Each side wall of an outdoor control cabinet has an opening, 172 x 52 mm with 8 mm corners. Design the plate that closes it.

Taking the opening's centre as datum, the wall offers eight closed M4 threads: at ±98 along and ±20 up, and at ±42 along and ±38 up. Between wall and plate goes a 2 mm NBR gasket, cut to the plate's outline and squeezed to 1.5 mm. The flat wall around the opening is 294 x 212 mm in all, with the opening's centre 14 mm above the middle of that height.

The cabinet rides on a mower and gets rain, dust and the hose at cleaning time. The plate carries nothing. It comes off seldom, with a screwdriver. Two per machine make 60 a year.

The plate only has to press a gasket evenly, so it is a flat blank of 2 mm DC01, laser-cut and painted. At 60 a year a pressed rim would need a tool and, with the softer gasket asked for below, gain nothing.

It measures 220 x 100 mm, which leaves a sealing land 24 mm wide all round the opening. The screws then run along the middle of that land, 12 mm from the plate's edge and 12 mm from the opening, so the rubber is squeezed on both sides of each screw.

The widest gap between screws is 84 mm, on the long sides; elsewhere it is 59 mm or less. For solid NBR 84 mm is too far: a squeeze of 0.5 mm takes about 1 MPa, or 24 N on each millimetre of the land, and that would bow a 24 mm strip of this plate by 0.9 mm, so the hose could get in midway. The gasket's designer is therefore asked for 2 mm closed-cell NBR sponge that takes no more than 0.1 MPa at that squeeze, which bows the strip by less than 0.1 mm. Sponge is too soft to tighten a screw against, so each screw goes in with thread locker and stops three quarters of a turn after the plate touches the rubber; at the M4 pitch of 0.7 mm that gives the squeeze of 0.5 mm.

Holes of 4.5 mm give the M4 screws some play against the wall's threads. The corners have 10 mm radii, which suit the gasket and spare hands and paint.

The model, in build123d:

```python
"""Blanking plate. y runs along it, z up and x through its thickness; the opening's centre is at y = 120, z = 150."""

from build123d import *

SIDES = (-1, 1)
CUT = Mode.SUBTRACT
CLEAR = {3: 3.4, 4: 4.5, 5: 5.5, 6: 6.6, 8: 9, 10: 11, 12: 13.5, 14: 15.5, 20: 22}
SKIN = 2
BOX_FRONT = -27
BOX_REAR = 267


def holes(points, d):
    with Locations(*points):
        Circle(d / 2, mode=CUT)


BOX_MID = (BOX_FRONT + BOX_REAR) / 2
PLATE_SIZE = (220, 100)
PLATE_AT = (BOX_MID, 150)
# Up to 84 apart, which suits a sponge gasket of at most 0.1 MPa; solid rubber would bow the plate between them
PLATE_SCREWS = [(PLATE_AT[0] + u * y, PLATE_AT[1] + v * z) for y, z in ((98, 20), (42, 38)) for u in SIDES for v in SIDES]

with BuildPart() as plate:
    with BuildSketch(Plane.YZ):
        with Locations(PLATE_AT):
            RectangleRounded(*PLATE_SIZE, 10)
        holes(PLATE_SCREWS, CLEAR[4])
    extrude(amount=SKIN / 2, both=True)

result = plate.part
```
